Body of a palm-sized ducted quadcopter, 400 a year. Datum: craft centre, +x left, +y rear.
- Four upright motors at x ±32, y ±32 mm: cans 8.5 x 20 mm, 70 °C, pulling up 0.25 N. Two 0.6 mm leads leave each foot; their plug, 3.3 mm wide and 1.3 mm thick, is already on them and must pass out through the holder. Removable by hand.
- Propellers 45.6 mm across, tips 4 mm above the cans, to be ducted. From above, rear left and front right turn anticlockwise, the other two clockwise.
- Cell 57 (along y) x 18 x 9 mm, underneath, held by a 1.5 mm rubber band.
- Control board above: 20 mm wide, y −14 to +20, 1 mm thick, rear corners cut 2 x 3.5 mm, on 2 mm foam, 8 x 25 mm. Its plugs are pushed and pulled vertically.
- Receiver's foam, 8 x 9 mm, at y −21.
- Camera mount's tongue, 9.4 x 2.6 mm, 5 mm deep, front face at y −31.3; pushed out from below.
- Two 1.6 mm supply wires at the rear edge need strain relief.
- It lands on this part. Limits: 130 x 130 mm, 9 g.

Four ducts, four motor holders and a deck within 9 g leave no mass for screws, so it is one piece. At 400 a year a mould for it would be slow to pay back; it is filament printed, in ABS because the motors reach 70 °C.

Lips and bridges end at one level and start on the print bed. Duct walls are 0.5 mm, with a 45.8 mm throat and a flare to 51.6 mm, in which the propeller turns. The tops of the three vanes in each duct lean 16° against the propeller's turn, 1 mm over their height, because the slipstream swirls with the turn on its way down. Leaning 40° with the turn, as the blades do, they would be struck broadside, and from above would cover 14% of the duct instead of 7%. Each sleeve grips its can with a slit 8.4 mm collar and a barb. It ends in a foot with a well for the leads, so that landings don't crush them.

The deck is 0.8 mm thick, stiffened by side beams 5.6 mm deep. Their lower halves guide the cell, and corner posts stop it lengthwise. Ribs 0.2 mm under the board, with a lip and a catch 0.2 mm over it, take the plug forces. A window behind the board lets the catch spring. The camera pocket is open below, so that the tongue can be pushed out.

The model, in CadQuery:

```python
"""Frame. The origin is under the craft's centre, level with the underside of the feet; z is up."""

import math
import cadquery as cq

MOTOR_AT = 32
DUCT_BOTTOM, FLARE_START, DUCT_TOP = 19, 21.2, 27.4
THROAT_R, MOUTH_R, LIP_R, LIP_LAND, DUCT_WALL = 22.9, 25.8, 26.5, 0.4, 0.5
VANES, VANE_LEAN, VANE_WIDTH, VANE_TOP, VANE_BLEND = 3, -1, 1, 22.6, 0.8
BRIDGE_WALL, BRIDGE_DEPTH, BRIDGE_BLEND = 1.2, 5, 1
LIP_BACKING, LIP_BACKING_ARC = 1.2, 40  # the lip is deeper where the front or the rear bridge bears on it
SLEEVE_D, PAD_CHAMFER = 9.7, 2.4
SLEEVE_TOP = 23.6  # level with the barb, so that the two start as one ring on the supports
SLEEVE_BORE = 8.4  # the slit collar springs onto the 8.5 mm can of an 8520 motor
SLEEVE_RELIEF = 8.7  # below the collar the can is free
SLIT_WIDTH, SLIT_ANGLE = 0.5, 34  # lets a bore grip as it comes off the printer
BARB_R, BARB_PLAY, BARB_ARC = 3.9, 0.2, 24  # on the collar's free end, over the can's shoulder
WINDOW_WIDTH, WINDOW_BOTTOM, WINDOW_TOP, WINDOW_ANGLE = 5.4, 5.6, 15.8, 120
PAD_FLOOR, MOTOR_SEAT, PAD_WELL_D, PAD_FLOOR_D = 0.6, 2.8, 7.5, 4.2  # the can stands on a ledge over a well in which its leads turn
LEAD_SLOT, LEAD_ANGLE = 2.8, 125
DECK_WIDTH, DECK_LENGTH, DECK_THICK, WING_SPAN, WAIST, WING_SWEEP = 20.2, 57.6, 0.8, 48, 26, 2
DECK_TOP = DUCT_BOTTOM + DECK_THICK
RIB_WIDTH, RIB_TOP = 0.9, 21.6  # the side ribs stand just under the control board, and take the push on its sockets
RAIL_LENGTH, RAIL_DEPTH = 48, 3  # below the deck the side ribs go on as rails beside the cell
STOP_GAP, STOP_THICK, STOP_DEPTH = 11, 1.8, 4  # a post at each corner of the deck stops the cell lengthwise
DECK_SPINE, FRONT_WINDOW, FRONT_WINDOW_Y = 8, (4.4, 10.5), -21.2  # under the control board the deck is closed, to shield the cell
REAR_WINDOW, REAR_WINDOW_Y = (16, 6), 22.6  # frees the rear fence to spring
FENCE_WALL, FENCE_PLAY, FENCE_RETURN = 0.8, 0.2, 2.5  # a fence round each end of the control board locates it
LIP_WIDTH, LIP_OVER, LIP_HEIGHT, CATCH_WIDTH, CATCH_OVER = 16, 0.6, 0.8, 5, 0.5  # the board goes under a lip in front and a catch behind
GRIP_AT, GRIP_WALL, GRIP_MOUTH = (-2, 29.7), 1, 1.2  # a clip on the rear edge takes the pull on the supply lead
PEG_D, PEG_PITCH, PEG_TIP, PEG_HOOK, HOOK_HEIGHT = 2, 6.6, 13.3, 0.7, 2.4
PEG_Z = DUCT_BOTTOM + PEG_D / 2 + 0.1
TONGUE_WIDTH, TONGUE_THICK, TONGUE_PLAY, POCKET_WALL = 9.4, 2.6, 0.1, 0.8  # pocket for the camera mount, open below
FORK_FRONT = -MOTOR_AT - BRIDGE_WALL / 2
MOTOR_LENGTH = 20
TAPE_THICK = 2
BOARD_WIDTH, BOARD_FRONT, BOARD_REAR, BOARD_THICK, BOARD_CORNER = 20, -14, 20, 1, (2, 3.5)
BOARD_Z = DECK_TOP + TAPE_THICK
BOARD_TOP = BOARD_Z + BOARD_THICK
SUPPLY_WIRE = 1.6


def vane_plan(shift, z):
    """A level section of a vane, which widens into the sleeve and into the duct's wall."""
    root_r, tip_r = (SLEEVE_D + SLEEVE_RELIEF) / 4, THROAT_R + DUCT_WALL / 2
    ends, flanks = [], []
    for side in (1, -1):
        flank, spread = shift + side * VANE_WIDTH / 2, shift + side * (VANE_WIDTH / 2 + VANE_BLEND)
        root, tip = [cq.Vector(math.sqrt(r * r - spread * spread), spread, z) for r in (root_r, tip_r)]
        inner, outer = cq.Vector(root.x + 2 * VANE_BLEND, flank, z), cq.Vector(tip.x - 2 * VANE_BLEND, flank, z)
        flanks.append([
            cq.Edge.makeTangentArc(inner, cq.Vector(-1, 0, 0), root),
            cq.Edge.makeLine(inner, outer),
            cq.Edge.makeTangentArc(outer, cq.Vector(1, 0, 0), tip),
        ])
        ends.append((root, tip))
    root_end = cq.Edge.makeLine(ends[0][0], ends[1][0])
    tip_end = cq.Edge.makeLine(ends[1][1], ends[0][1])
    return cq.Wire.assembleEdges([root_end] + flanks[1] + [tip_end] + flanks[0][::-1])


def bell(throat_r, mouth_r, bottom, top):
    """A solid round the motor's axis, straight up to the start of the flare and widening from there to the top."""
    return (
        cq.Workplane("XZ")
        .moveTo(0, bottom)
        .lineTo(throat_r, bottom)
        .lineTo(throat_r, FLARE_START)
        .tangentArcPoint((mouth_r, top), relative=False)
        .lineTo(0, top)
        .close()
        .revolve()
    )


def turned(shape, angle):
    """The shape, turned about the z axis."""
    return shape.rotate((0, 0, 0), (0, 0, 1), angle)


def duct_unit():
    """The rear left duct with its vanes and motor sleeve, about the motor's axis."""
    land = cq.Workplane(origin=(0, 0, DUCT_TOP - LIP_LAND)).circle(LIP_R).extrude(LIP_LAND)
    duct = (
        bell(THROAT_R + DUCT_WALL, LIP_R, DUCT_BOTTOM, DUCT_TOP - LIP_LAND)
        .union(land)
        .cut(bell(THROAT_R, MOUTH_R, DUCT_BOTTOM, DUCT_TOP))
    )
    outer, top = LIP_R - 0.05, DUCT_TOP - LIP_LAND / 2
    backing = (
        cq.Workplane("XZ")
        .polyline([(outer, top), (outer - 0.25, top), (outer - 1.45, top - LIP_BACKING - 0.3), (outer, DUCT_TOP - LIP_BACKING)])
        .close()
        .revolve(LIP_BACKING_ARC)
    )
    duct = duct.union(turned(backing, 180 - LIP_BACKING_ARC / 2))
    # The vanes' tops lean against the propeller's turn, to lie along its swirling slipstream
    vane = cq.Workplane(obj=cq.Solid.makeLoft([vane_plan(-VANE_LEAN / 2, DUCT_BOTTOM), vane_plan(VANE_LEAN / 2, VANE_TOP)], True))
    for i in range(VANES):
        duct = duct.union(turned(vane, i * 360 / VANES))
    # Sleeve with its landing pad
    duct = duct.union(cq.Workplane().circle(SLEEVE_D / 2).extrude(SLEEVE_TOP).faces("<Z").edges().chamfer(PAD_CHAMFER))
    bore = (
        cq.Workplane("XZ")
        .polyline([(0, PAD_FLOOR), (PAD_FLOOR_D / 2, PAD_FLOOR), (PAD_WELL_D / 2, MOTOR_SEAT), (SLEEVE_RELIEF / 2, MOTOR_SEAT), (SLEEVE_RELIEF / 2, WINDOW_TOP - 0.4),
                   (SLEEVE_BORE / 2, WINDOW_TOP), (SLEEVE_BORE / 2, SLEEVE_TOP - 0.6), (SLEEVE_BORE / 2 + 0.15, SLEEVE_TOP), (0, SLEEVE_TOP)])
        .close()
        .revolve()
    )
    duct = duct.cut(bore)
    # The barb has a lead-in above and is square below: a fingernail bends it aside to let the motor out
    under, back = MOTOR_SEAT + MOTOR_LENGTH + BARB_PLAY, (SLEEVE_D + SLEEVE_RELIEF) / 4
    barb = (
        cq.Workplane("XZ")
        .polyline([(BARB_R, under), (back, under), (back, SLEEVE_TOP), (BARB_R + 0.3, SLEEVE_TOP), (BARB_R, SLEEVE_TOP - 0.3)])
        .close()
        .revolve(BARB_ARC)
    )
    duct = duct.union(turned(barb, SLIT_ANGLE))
    slit = cq.Workplane(origin=(0, 0, WINDOW_TOP - 1)).box(SLEEVE_D, SLIT_WIDTH, SLEEVE_TOP, centered=(False, True, False))
    window = cq.Workplane(origin=(0, 0, WINDOW_BOTTOM)).box(2 * SLEEVE_D, WINDOW_WIDTH, WINDOW_TOP - WINDOW_BOTTOM, centered=(True, True, False))
    lead_slot = cq.Workplane(origin=(0, 0, PAD_FLOOR)).box(SLEEVE_D, LEAD_SLOT, WINDOW_BOTTOM, centered=(False, True, False))
    return duct.cut(turned(slit, SLIT_ANGLE)).cut(turned(window, -WINDOW_ANGLE)).cut(turned(lead_slot, -LEAD_ANGLE))


def bridge_plan(duct_r, z):
    """A level section of a bridge along x, which widens into the two ducts; duct_r is their radius at that level."""
    end, wide, flat = MOTOR_AT / 2, BRIDGE_WALL / 2 + 0.8 * BRIDGE_BLEND, BRIDGE_WALL / 2
    # The blends touch the bridge's flanks at x = +-reach, and are cut off where the section is at its widest
    reach = MOTOR_AT - math.sqrt((duct_r + BRIDGE_BLEND) ** 2 - (flat + BRIDGE_BLEND) ** 2)
    turn = math.acos(1 - (wide - flat) / BRIDGE_BLEND)
    cut_x = reach + BRIDGE_BLEND * math.sin(turn)
    mid_x, mid_y = reach + BRIDGE_BLEND * math.sin(turn / 2), flat + BRIDGE_BLEND * (1 - math.cos(turn / 2))
    return (
        cq.Workplane(origin=(0, MOTOR_AT, z))
        .moveTo(end, wide)
        .lineTo(cut_x, wide)
        .threePointArc((mid_x, mid_y), (reach, flat))
        .lineTo(-reach, flat)
        .threePointArc((-mid_x, mid_y), (-cut_x, wide))
        .lineTo(-end, wide)
        .lineTo(-end, -wide)
        .lineTo(-cut_x, -wide)
        .threePointArc((-mid_x, -mid_y), (-reach, -flat))
        .lineTo(reach, -flat)
        .threePointArc((mid_x, -mid_y), (cut_x, -wide))
        .lineTo(end, -wide)
        .close()
        .val()
    )


def round_board(gap):
    """The control board's outline, larger by the gap."""
    return cq.Workplane(origin=(0, 0, DECK_TOP)).polyline(control_outline()).close().offset2D(gap, "intersection")


def control_outline():
    """The rear corners are cut to pass the ducts' lips."""
    side = [(BOARD_WIDTH / 2, BOARD_FRONT), (BOARD_WIDTH / 2, BOARD_REAR - BOARD_CORNER[1]), (BOARD_WIDTH / 2 - BOARD_CORNER[0], BOARD_REAR)]
    return side + [(-x, y) for x, y in side[::-1]]


fence_top, pocket_front = BOARD_TOP + FENCE_PLAY + LIP_HEIGHT, FORK_FRONT + BRIDGE_WALL

# Deck, whose wings run between the ducts to the ends of the inboard vanes
deck_plane = cq.Workplane(origin=(0, 0, DUCT_BOTTOM))
inner, outer = (DECK_WIDTH / 2, WAIST / 2), (WING_SPAN / 2, WAIST / 2 - WING_SWEEP)
waist = deck_plane.polyline([inner, (inner[0], -inner[1]), (outer[0], -outer[1]), outer]).close().extrude(DECK_THICK)
window_x = (DECK_SPINE + FRONT_WINDOW[0] + 0.4) / 2
front_windows = (
    cq.Workplane(origin=(0, 0, DUCT_BOTTOM))
    .pushPoints([(window_x, FRONT_WINDOW_Y), (-window_x, FRONT_WINDOW_Y)])
    .rect(*FRONT_WINDOW)
    .extrude(DECK_THICK)
    .edges("|Z")
    .fillet(1.5)
)
rear_window = (
    cq.Workplane(origin=(0, REAR_WINDOW_Y, DUCT_BOTTOM))
    .rect(*REAR_WINDOW)
    .extrude(DECK_THICK)
    .edges("|Z")
    .fillet(0.5)
)
grip_origin = (*GRIP_AT, DUCT_BOTTOM)
grip = cq.Workplane(origin=grip_origin).slot2D(2 * SUPPLY_WIRE + 2 * GRIP_WALL, SUPPLY_WIRE + 2 * GRIP_WALL).extrude(DECK_THICK)
grip_room = cq.Workplane(origin=grip_origin).slot2D(2 * SUPPLY_WIRE, SUPPLY_WIRE).extrude(DECK_THICK)
grip_mouth = cq.Workplane(origin=grip_origin).box(GRIP_MOUTH, SUPPLY_WIRE + GRIP_WALL, DECK_THICK, centered=(True, False, False))
frame = (
    cq.Workplane(origin=(0, 0, DUCT_BOTTOM))
    .rect(WING_SPAN, DECK_LENGTH)
    .extrude(DECK_THICK)
    .cut(waist)
    .cut(waist.mirror("YZ"))
    .cut(front_windows)
    .cut(rear_window)
    .union(grip)
    .cut(grip_room)
    .cut(grip_mouth)
)

# Ribs along the sides
ribs = (
    cq.Workplane(origin=(0, 0, DUCT_BOTTOM))
    .rarray(DECK_WIDTH - RIB_WIDTH, 1, 2, 1)
    .rect(RIB_WIDTH, DECK_LENGTH)
    .extrude(RIB_TOP - DUCT_BOTTOM)
)
frame = frame.union(ribs)

# Rails and stops round the cell
rail_foot = RAIL_LENGTH / 2 - RAIL_DEPTH / math.tan(math.radians(30))
rail = (
    cq.Workplane("YZ", origin=(DECK_WIDTH / 2, 0, 0))
    .polyline([(-RAIL_LENGTH / 2, DUCT_BOTTOM), (-rail_foot, DUCT_BOTTOM - RAIL_DEPTH), (rail_foot, DUCT_BOTTOM - RAIL_DEPTH), (RAIL_LENGTH / 2, DUCT_BOTTOM)])
    .close()
    .extrude(-RIB_WIDTH)
)
stops = (
    cq.Workplane(origin=(0, 0, DUCT_BOTTOM - STOP_DEPTH))
    .rarray((DECK_WIDTH + STOP_GAP) / 2, DECK_LENGTH + STOP_THICK, 2, 2)
    .rect((DECK_WIDTH - STOP_GAP) / 2, STOP_THICK)
    .extrude(STOP_DEPTH + RIB_TOP - DUCT_BOTTOM)
)
frame = frame.union(rail).union(rail.mirror("YZ")).union(stops)

# Fences round the ends of the control board, with the lip and the catch that keep it down
fence_height = fence_top - DECK_TOP
fence_gap = (
    cq.Workplane(origin=(0, (BOARD_FRONT + BOARD_REAR) / 2, DECK_TOP))
    .rect(WING_SPAN, BOARD_REAR - BOARD_FRONT - 2 * FENCE_RETURN)
    .extrude(fence_height)
)
fences = (
    round_board(FENCE_PLAY + FENCE_WALL)
    .extrude(fence_height)
    .cut(round_board(FENCE_PLAY).extrude(fence_height))
    .cut(fence_gap)
)
lip = (
    cq.Workplane(origin=(0, BOARD_FRONT - FENCE_PLAY, fence_top - LIP_HEIGHT))
    .box(LIP_WIDTH, FENCE_PLAY + LIP_OVER, LIP_HEIGHT, centered=(True, False, False))
)
root, tip, under = BOARD_REAR + FENCE_PLAY, BOARD_REAR - CATCH_OVER, fence_top - LIP_HEIGHT
catch = (
    cq.Workplane("YZ")
    .polyline([(tip, under), (root, under), (root, fence_top), (tip, under + 0.2)])
    .close()
    .extrude(CATCH_WIDTH / 2, both=True)
)
frame = frame.union(fences).union(lip).union(catch)

# Bridges from lip to lip
bridge = cq.Workplane(obj=cq.Solid.makeLoft([bridge_plan(LIP_R, DUCT_TOP), bridge_plan(THROAT_R + DUCT_WALL, DUCT_TOP - BRIDGE_DEPTH)], True))
for angle in (0, 90, 180, 270):
    frame = frame.union(turned(bridge, angle))

# Pocket behind the front bridge for the camera mount's tongue; its rear wall runs from duct to duct and stands on the deck
room = (TONGUE_WIDTH + 2 * TONGUE_PLAY, TONGUE_THICK + 2 * TONGUE_PLAY)
pocket_origin = (0, pocket_front, DUCT_TOP - BRIDGE_DEPTH)
pocket = cq.Workplane(origin=pocket_origin).box(room[0] + 2 * POCKET_WALL, room[1], BRIDGE_DEPTH, centered=(True, False, False))
pocket_rear = (
    cq.Workplane(origin=(0, pocket_front + room[1], DUCT_BOTTOM))
    .box(DECK_WIDTH, POCKET_WALL, DUCT_TOP - DUCT_BOTTOM, centered=(True, False, False))
)
pocket_room = cq.Workplane(origin=pocket_origin).box(*room, BRIDGE_DEPTH, centered=(True, False, False))
frame = frame.union(pocket).union(pocket_rear).cut(pocket_room)

# All of these end within the ducts' walls
airway = bell(THROAT_R + DUCT_WALL / 2, MOUTH_R + DUCT_WALL / 2, 0, DUCT_TOP)
for x in (MOTOR_AT, -MOTOR_AT):
    for y in (MOTOR_AT, -MOTOR_AT):
        frame = frame.cut(airway.translate((x, y, 0)))
rear_left = duct_unit().translate((MOTOR_AT, MOTOR_AT, 0))
rear_right = rear_left.mirror("YZ")
for duct in (rear_left, rear_right, rear_left.mirror("XZ"), rear_right.mirror("XZ")):
    frame = frame.union(duct)

# Pegs for the cell's band, each with a hook
pegs = (
    cq.Workplane("YZ", origin=(DECK_WIDTH / 2 - RIB_WIDTH / 2, 0, PEG_Z))
    .pushPoints([(PEG_PITCH / 2, 0), (-PEG_PITCH / 2, 0)])
    .circle(PEG_D / 2)
    .extrude(PEG_TIP - DECK_WIDTH / 2 + RIB_WIDTH / 2)
)
hooks = (
    cq.Workplane(origin=(PEG_TIP - PEG_HOOK / 2, 0, PEG_Z))
    .pushPoints([(0, PEG_PITCH / 2), (0, -PEG_PITCH / 2)])
    .box(PEG_HOOK, 1, HOOK_HEIGHT, centered=(True, True, False))
)
pegs = pegs.union(hooks)
frame = frame.union(pegs).union(pegs.mirror("YZ"))

result = frame
```
